We need the outer wrap, both sides and top, of the rear cabinet on a bench pipetting robot. It keeps hands and splashes off the sideways drive.

Measure x from the front panel's left end, y rearwards from its back face, and z up from the deck.

- **Front panel:** 570 mm wide, 465 mm high, top corners of 28 mm radius. The wrap meets its back face and follows its outline.
- **Base:** reaches from z = 0 down to -15 mm and is 566.4 mm wide here, centred on the panel. The wrap covers its side edges.
- **Back panel:** 1.52 mm aluminium 5052, closing the rear, with its outer face at y = 82 mm. It holds the vents, the socket openings and the screws to the frame.
- **Moving carriage inside:** reaches z = 456 mm and x = 553 mm, with 4 mm corner radii.

The cabinet cover slides on from the rear, after everything inside is fitted. It carries no machine load and is wiped with 70% ethanol. We build 300 a year, without moulds.

The wrap only covers, so thin sheet will do. I use 1.52 mm aluminium 5052-H32, the same sheet as the back panel, so the two can be welded together. Laser cutting and bending need no mould at 300 a year.

One strip, 82 mm wide, forms both sides and the top, which leaves no seam at the shoulders. These are rolled to 28 mm outside radius to follow the front panel. A tight fold would stand out past the panel's round corners.

The sides run 15 mm below the deck, to the base's underside. Inside they are 566.96 mm apart, which leaves 0.3 mm beside the base on each side. The cover slides on freely, and the base still locates it sideways. The carriage passes 7.5 mm below the top and about 6 mm from the right shoulder.

The wrap has no holes, because the back panel takes the screws, vents and socket openings. Powder coating follows welding, which would burn it.

The model, in build123d:

```python
"""Shell."""

from build123d import *

Z = Vector(0, 0, 1)
SHEET = 1.52
WIDTH = 570
DEPTH = 420
BASE_T = 15
PANEL_Y = 330
PANEL_T = 8
PANEL_H = 465
SHOULDER_R = 28
WALL_Y = PANEL_Y + PANEL_T  # back of the panel, which carries the X axis


def folded(points, t=SHEET, radius=None):
    """The section of a bent sheet. The points run along one face, and the metal lies to their left."""
    middle = []
    for before, point, after in zip([None, *points], points, [*points[1:], None]):
        ways = [(Vector(b) - Vector(a)).normalized() for a, b in ((before, point), (point, after)) if a and b]
        left = Z.cross(ways[0] + ways[-1]).normalized()
        middle.append(Vector(point) + left * (t / 2 / left.dot(Z.cross(ways[0]))))
    with BuildSketch() as section:
        with BuildLine():
            FilletPolyline(*middle, radius=(radius or t) + t / 2)
        trace(line_width=t)
    return section.sketch


with BuildPart() as shell:
    with BuildSketch(Plane.XZ):
        add(folded([(WIDTH, -BASE_T), (WIDTH, PANEL_H), (0, PANEL_H), (0, -BASE_T)], radius=SHOULDER_R - SHEET))
    extrude(amount=WALL_Y - DEPTH)

result = shell.part
```
